A guard covers a 450 mm saw blade and is open toward the wall. This part is its side wall, all round but for the open side. Datum: the spindle at its rearmost place in the guard.

- Top plate and floor lie 36.2 mm apart, and the part closes the gap between them.
- The blade turns at 225 mm radius. Keep at least 5 mm from it, and cover it fully when it is drawn back.
- Two dust spigots, 28 mm outside and 22 mm bore, stand on the outside, one on each hand toward the rear, square to the surface.
- Two shoes beside the opening press on the wall with up to 80 N together.
- Abrasive concrete dust inside.

One a year.

A round wall would need rolling and would give the dust spigots no flat seat. I bend one strip of 3.04 mm 5052-H32 four times instead, into a half octagon. The strip is 36.2 mm wide and about 1.3 m long.

The sides stand 238 mm from the spindle and the back 236 mm. Less the sheet, that leaves 10 and 8 mm to the blade. The open ends lie 229 mm ahead of the spindle, 4 mm past the blade's edge.

The rear corners are cut off by slanted flats 135 mm long. Each has a 22 mm hole for a spigot, 50 mm from its front bend. The wall is 46 mm from the blade there, which leaves room for the dust to gather.

5052 bends at 4 mm inside radius without cracking and welds to top and spigots. The holes are cut flat, before bending.

The model, in build123d:

```python
"""Carrier guard rim. The spindle's rearmost place is at X 214.2, Y 0; the open side faces -X, and the strip stands from Z -182.96 at the floor to Z -146.76 at the top plate."""

from collections import namedtuple
from functools import cache
from math import cos, radians
from build123d import *

Z = Vector(0, 0, 1)
SIDES = (-1, 1)
STRIP = 4.76
SHEET = 3.04
SHEET_BEND = 4
BEARINGS = {"6003": (17, 35, 10), "6203": (17, 40, 12), "6004": (20, 42, 12), "6005": (25, 47, 12), "6010": (50, 80, 16), "61813": (65, 85, 10), "NUP303": (17, 47, 14),
            "32005": (25, 47, 15), "30205": (25, 52, 16.25), "32006": (30, 55, 17), "GE50": (50, 75, 28)}
MODULE = 2
PLUNGE_X = 160
CARRIER_ARM = -79
BOSS_Z = -142
DRIVE_TEETH = 22
Train = namedtuple("Train", "idlers idler spindle")
CARRIER_TRAIN = Train(3, 38, 34)


def idler_places(train):
    return [MODULE * (DRIVE_TEETH + (2 * k + 1) * train.idler) / 2 for k in range(train.idlers)]


def arm_length(train):
    return idler_places(train)[-1] + MODULE * (train.idler + train.spindle) / 2


GUARD_Z = (-186, BOSS_Z)
FOLLOWER = "61813"
CARRIER_GUARD = dict(mouth=-15, back=450, half=238, corner=(70, 115), slot=PLUNGE_X + arm_length(CARRIER_TRAIN) * cos(radians(CARRIER_ARM)), blade=450, shoes=-10, rail=(330, 142),
                     runners=[(297, -110)], blocks=182, travel=(-1, 225), springs=[((-140, -80), (410, -165))], coil=(25, 2.2), stop=(170, -145),
                     runs_on=BEARINGS[FOLLOWER][1], bar_screws=52, flanges=0)
PORT_BORE = 22
PORT_AT = 50


def facing(point, way, x_way=None):
    """The place at a point whose Z looks along a way."""
    return Plane(origin=point, x_dir=x_way, z_dir=way).location


def cut(tool, places):
    with Locations(*places):
        add(tool, mode=Mode.SUBTRACT)


def outline(points, radii=0, plane=Plane.XY):
    """A closed outline, with one corner radius or one for each corner."""
    radii = radii if isinstance(radii, list) else [radii] * len(points)
    with BuildSketch(plane) as sketch:
        area = sum(a[0] * b[1] - a[1] * b[0] for a, b in zip(points, points[1:] + points[:1]))
        Polygon(*(points if area > 0 else points[::-1]), align=None)
        for point, radius in zip(points, radii):
            if radius:
                fillet(sketch.vertices().sort_by_distance((*point, 0))[0], radius)
    return sketch.sketch


def beside(points, distance):
    """The path moved to its left."""
    normals = [Z.cross((Vector(b) - Vector(a)).normalized()) for a, b in zip(points, points[1:])]
    shifts = [(a + b) / (1 + a.dot(b)) for a, b in zip(normals[:1] + normals, normals + normals[-1:])]
    return [tuple(Vector(point) + shift * distance)[:2] for point, shift in zip(points, shifts)]


def bent(path, thickness, radius, z=0):
    """The section of a strip that lies to the left of a path."""
    with BuildSketch(Plane.XY.offset(z)) as sketch:
        with BuildLine():
            FilletPolyline(*beside(path, thickness / 2), radius=radius + thickness / 2)
        trace(line_width=thickness)
    return sketch.sketch


def revolved(points):
    with BuildPart() as part:
        revolve(outline(points, plane=Plane.XZ), Axis.Z)
    return part.part


@cache
def hole(*steps, point=False, lead=0):
    """A stepped hole down from z = 0, as (diameter, depth); it may end in a drill's point, and start with a lead-in."""
    points, top = [(0, 0), (steps[0][0] / 2 + lead, 0)], lead
    for diameter, depth in steps:
        points += [(diameter / 2, -top), (diameter / 2, -depth)]
        top = depth
    return revolved(list(dict.fromkeys(points + [(0, -top - 0.3 * steps[-1][0] * point)])))


def guard_path(guard):
    back, half, (along, across) = guard["back"], guard["half"], guard["corner"]
    side = [(guard["mouth"], -half), (back - along, -half), (back, across - half)]
    return side + [(x, -y) for x, y in reversed(side)]


def port_places(guard):
    """The dust ports stand on the two slanted sides of the rim."""
    (a, b), height = guard_path(guard)[1:3], (GUARD_Z[0] + SHEET + GUARD_Z[1] - STRIP) / 2
    way = (Vector(b) - Vector(a)).normalized()
    point = Vector(a) + way * PORT_AT
    return [facing((point.X, -side * point.Y, height), (way.Y, side * way.X, 0)) for side in SIDES]


GUARD_RIM_Z = (GUARD_Z[0] + SHEET, GUARD_Z[1] - STRIP)
guard = CARRIER_GUARD

with BuildPart() as part:
    extrude(bent(guard_path(guard), SHEET, SHEET_BEND, GUARD_RIM_Z[0]), GUARD_RIM_Z[1] - GUARD_RIM_Z[0], dir=Z)
    cut(hole((PORT_BORE, SHEET)), port_places(guard))

result = part.part
```
